In a gas griddle, greasy metal shows through a notch in a thin sheet wall, and burner flames must not reach it. Needed: 50,000 a year of a guard for the burner side of that wall.

Datum: the wall's burner-side face, midway between two 5.5 mm fixing holes at x ±53, z 0.

- The notch spans x ±22, from z -3 up to the wall's top edge at z 6. A cup's hook hangs through it and stands about 1 mm proud of the wall, down to z -11.
- Below lies a sheet tunnel, x ±40.3, its roof at z -23.3.
- A stowed gas fitting comes within 19.9 mm of the wall, between z -13 and 5.
- The griddle's underside is 20 mm above the datum at the wall, but one of its feet comes down to z 8.5 there, between x 32 and 52.
- The nearest burner ports are 64 mm from the wall, at z -8. They point up, and each feeds a flame of about 30 W, a centimetre or two long.
- No load but its own weight; hot air, grease and washing.

A flat plate would lie on the hook, so the guard has to stand off the wall. I fold a shallow channel from 0.6 mm DC01: a front 80.6 mm wide, as wide as the tunnel below, two sides, and 20 mm flanges that lie on the wall. It is 18 mm deep, which clears the hook easily and leaves 1.9 mm to the stowed fitting.

It runs from 0.5 mm above the tunnel's roof to the wall's top edge, so the tunnel closes it from below and no separate bottom is needed. The top stays open: the nearest ports are 46 mm in front of the guard, and their flames are too short to reach over it. The flanges have 4.5 mm holes at ±53 mm for M4 screws, which come through the wall from the cup's side into a weld nut on each flange's burner side (not drawn here). The flanges' outer corners are rounded to 2 mm. With four parallel bends and one thickness it suits a progressive die; heat-resistant powder coat, masked at the nuts' threads, protects it from grease and washing.

CAD program (CadQuery, mm):

```python
"""Drain guard. Stands over the compartment, and keeps the flames from the grease at the cup wall's notch; the origin is between its screws."""

import cadquery as cq

T = 0.8
THIN = 0.6
BASE_Z = 18
FLOOR_Z = BASE_Z + T
CLEAR = 4.5
CUP_WALL_TOP = 90
GUARD_DEEP, GUARD_FLANGE, GUARD_SCREW_X, GUARD_SCREW_Z = 18, 20, 53, 84
COMPARTMENT = (80.6, 120, 41.9)


def mirrored(points):
    """Points from one end to the middle, continued by their mirror image in x."""
    return [*points, *[(-x, *rest) for x, *rest in reversed(points)]]


x, m, low = (COMPARTMENT[0] - THIN) / 2, THIN / 2, FLOOR_Z + COMPARTMENT[2] + 0.5
end = x + GUARD_FLANGE
front = mirrored([(end, 0), (x - m, 0), (x - m, THIN - GUARD_DEEP)])
back = mirrored([(-end, -THIN), (-x - m, -THIN), (-x - m, -GUARD_DEEP)])


def inside(e):
    """Whether an upright edge is at the inside of a bend."""
    return m - GUARD_DEEP < e.Center().y < -m


guard = (
    cq.Workplane("XY")
    .workplane(offset=low - GUARD_SCREW_Z)
    .polyline(front + back)
    .close()
    .extrude(CUP_WALL_TOP - low)
)
guard = guard.edges("|Z").filter(lambda e: abs(e.Center().x) < GUARD_SCREW_X and inside(e)).fillet(THIN)
guard = guard.edges("|Z").filter(lambda e: abs(e.Center().x) < GUARD_SCREW_X and not inside(e)).fillet(2 * THIN)
guard = guard.edges("|Y").edges(">X or <X").fillet(2)

screws = (
    cq.Workplane("XZ")
    .pushPoints([(-GUARD_SCREW_X, 0), (GUARD_SCREW_X, 0)])
    .circle(CLEAR / 2)
    .extrude(1, both=True)
)

result = guard.cut(screws)
```
